- Grips the strap in a cable tie tensioner: it must lock as the strap pulls downward and slip as the tool returns.
- Datum: its pin, a 4.7 mm shank. "Ahead" is square to the flat wall that backs the strap, 12.3 mm away.
- Straps: 1.0 to 2.5 mm thick, up to 9.5 mm wide; pull 280 N.
- Side walls 11.9 mm apart. One has a 1.5 mm inside bend radius where it meets the flat.
- Stops available: the handle's back, whose underside starts 1.5 mm behind and 7.4 mm above the pin and rises 8.8° rearward. It is flat over the middle 6.5 mm of its width, then bends down into the side walls.
- Below the pin, a plate 7.5 mm away, tilted 6.5°, carries an 8 mm screw head 1.4 mm high.
- Spring: coil 6.6 mm across and 3.6 mm long round the pin, with 0.6 mm legs, one bearing on the pawl, one on the handle's back.
- A thumb must reach it above the flat, which ends 4.2 mm over the pin.
- 50,000 a year.

Locking depends on the angle between the wall's normal and the line from bite to pin. I hold it near 13° by laying the teeth on a spiral, so thin and thick straps lock alike. There are 15 teeth, 0.3 mm high, with their steep faces toward the outlet.

A lug on the hub rests on the handle's back with the teeth 0.5 mm from the wall, which grips a 1 mm strap. The crest meets the end of that back at 2.6 mm, enough for the thickest. A horn rises above the wall for the thumb.

The body is 11.2 mm wide. One end of the teeth is relieved by 0.7 mm to clear the wall's bend. A pocket 4.2 mm deep takes the coil, with a groove for one leg and a window for the other.

All this is shaped along one axis, so it is pressed from steel powder, sintered and hardened. Teeth, lug and pocket need no machining.

The part in CadQuery (millimetres):

```python
"""Pawl."""

import cadquery as cq
from math import cos, degrees, exp, hypot, log, radians, sin, tan

SHEET = 1.8
PAWL_PIN = (-54.6, 1.3)
TENSION_ANGLE = 15.3
TENSION_BACK = 24.5
BACK_FRONT = -49.7
NOSE_ANGLE = 6.5
WALL_FRONT = -16
WALL_GAP = 0.1  # between the two plates of the nose wall
WALL_FACE = WALL_FRONT + 2 * SHEET + WALL_GAP
GRIP_ANGLE = 13  # between the wall's normal and the line from the bite to the pin: so flat that the strap's pull locks it
JAW_SHUT, JAW_OPEN = 0.5, 2.6  # from the teeth to the wall at the pawl's two stops
TEETH, FIRST_TOOTH, TOOTH_STEP, TOOTH_H, TOOTH_FACE = 15, 21, 4, 0.3, 0.8  # in degrees about the pin, but for the count and the height
HORN = (-9.9, 8.9, 0.4)  # a thumb draws it back to free the strap
CREST_L, CREST_R = 11, 5  # the crest is straight where it stops on the handle
PAWL_W, PAWL_BORE, HUB_R = 11.2, 4.9, 5
BELLY = [(-7.1, -6, 0.5), (-5, -HUB_R, 2), (0, -HUB_R, 0)]  # clear of the blade screw's head
RELIEF_X, RELIEF_H = -10.3, 0.7  # the teeth stand clear of the nose wall's fold
LUG_FRONT, LUG_REAR, LUG_TOP, LUG_R = 4.5, 8, 2.8, 0.6  # the lug stops on the flat of the handle's back
POCKET_H, SEAT_R, GROOVE_W, GROOVE_L, WINDOW_X, POCKET_R = 4.2, 3.5, 1.6, 7.5, 0.8, 0.5  # seat for the coil, groove for one leg, window for the other
COIL_R = 3


def turned(corners, angle, about=(0, 0)):
    """Corners turned about the origin, then moved to a pivot."""
    c, s = cos(radians(angle)), sin(radians(angle))
    return [(about[0] + x * c - y * s, about[1] + x * s + y * c, *rest) for x, y, *rest in corners]


NOSE_TILT = NOSE_ANGLE - TENSION_ANGLE
[PAWL_AT] = turned([PAWL_PIN], -TENSION_ANGLE)
SPIRAL = tan(radians(GRIP_ANGLE))
JAW_R = (-WALL_FACE - JAW_SHUT) / cos(radians(GRIP_ANGLE))
PAWL_OPEN = degrees(log((WALL_FACE + JAW_OPEN) / (WALL_FACE + JAW_SHUT)) / SPIRAL)
BACK_X, BACK_Y = BACK_FRONT - PAWL_AT[0], TENSION_BACK - SHEET - PAWL_AT[1]
CREST_ANGLE = -NOSE_TILT - PAWL_OPEN
POCKET_FLOOR = POCKET_H - PAWL_W / 2


def outline(corners):
    """A polygon with a radius of its own at each corner but the first, which is sharp."""
    points = [cq.Vector(x, y) for x, y, _ in corners]
    wire = cq.Workplane("XY").moveTo(points[0].x, points[0].y)
    for before, at, after, (*_, radius) in zip(points, points[1:], points[2:] + points[:1], corners[1:]):
        come, go = (at - before).normalized(), (after - at).normalized()
        reach = radius * tan(come.getAngle(go) / 2) if radius else 0
        start, end = at - come * reach, at + go * reach
        wire = wire.lineTo(start.x, start.y)
        if radius:
            wire = wire.tangentArcPoint((end.x, end.y), relative=False)
    return wire.close().val()


def on_spiral(angle, depth=0):
    """A corner of the pawl's jaw, so many degrees above the wall's normal."""
    return turned([(depth - JAW_R * exp(radians(angle - GRIP_ANGLE) * SPIRAL), 0, 0)], -angle)[0]


def pawl_side():
    """The steep face of each tooth looks toward the outlet."""
    tips = [FIRST_TOOTH - k * TOOTH_STEP for k in range(TEETH)]
    teeth = [corner for tip in tips for corner in (on_spiral(tip + TOOTH_FACE, TOOTH_H), on_spiral(tip))]
    crest = turned([(BACK_X, 0, 0), (BACK_X, CREST_L, CREST_R)], CREST_ANGLE)
    return (
        cq.Sketch()
        .face(outline([*crest, HORN, *teeth[1:], *BELLY]))
        .circle(HUB_R)
        .clean()
        .vertices(cq.selectors.NearestToPointSelector((-HUB_R / 2, HUB_R, 0)))
        .fillet(LUG_R)
    )


def pawl_lug():
    """The lug, on the hub."""
    return (
        cq.Sketch()
        .face(outline(turned([(0, 0, 0), (LUG_REAR - LUG_FRONT, 0, 0), (LUG_REAR, BACK_Y, LUG_R), (LUG_FRONT, BACK_Y, LUG_R)], -NOSE_TILT)))
        .circle(HUB_R)
        .clean()
        .vertices()
        .filter(lambda corner: corner.Y > 1e-6 and abs(hypot(corner.X, corner.Y) - HUB_R) < 1e-6)
        .fillet(LUG_R)
    )


def spring_pocket(depth):
    groove = (
        cq.Workplane("XY")
        .moveTo(0, GROOVE_W - SEAT_R)
        .lineTo(GROOVE_W / 2 - GROOVE_L, GROOVE_W - SEAT_R)
        .threePointArc((-GROOVE_L, GROOVE_W / 2 - SEAT_R), (GROOVE_W / 2 - GROOVE_L, -SEAT_R))
        .lineTo(0, -SEAT_R)
        .close()
        .val()
    )
    floor = (
        cq.Sketch()
        .circle(SEAT_R)
        .face(groove)
        .push(turned([(WINDOW_X + JAW_R / 2, 0)], CREST_ANGLE))
        .rect(JAW_R, 3 * JAW_R, angle=CREST_ANGLE)
        .reset()
        .clean()
        .vertices()
        .filter(lambda corner: corner.Y > -COIL_R and abs(hypot(corner.X, corner.Y) - SEAT_R) < 1e-6)
        .fillet(POCKET_R)
    )
    return (
        cq.Workplane("XY", origin=(0, 0, POCKET_FLOOR))
        .placeSketch(floor)
        .extrude(-depth)
        .faces(">Z")
        .edges()
        .fillet(POCKET_R)
    )


# the pocket's window trims the lug's underside
lug = cq.Workplane("XY", origin=(0, 0, -PAWL_W / 2)).placeSketch(pawl_lug()).extrude(LUG_TOP + PAWL_W / 2)
relief = cq.Workplane("XY", origin=(RELIEF_X - JAW_R, 0, -PAWL_W / 2)).box(
    JAW_R, 2 * JAW_R, RELIEF_H, centered=(False, True, False)
)

pawl = (
    cq.Workplane("XY")
    .placeSketch(pawl_side())
    .extrude(PAWL_W / 2, both=True)
    .union(lug)
    .cut(spring_pocket(POCKET_H))
    .cut(relief)
    .faces(">Z")
    .workplane(origin=(0, 0, 0))
    .hole(PAWL_BORE)
)

result = pawl
```
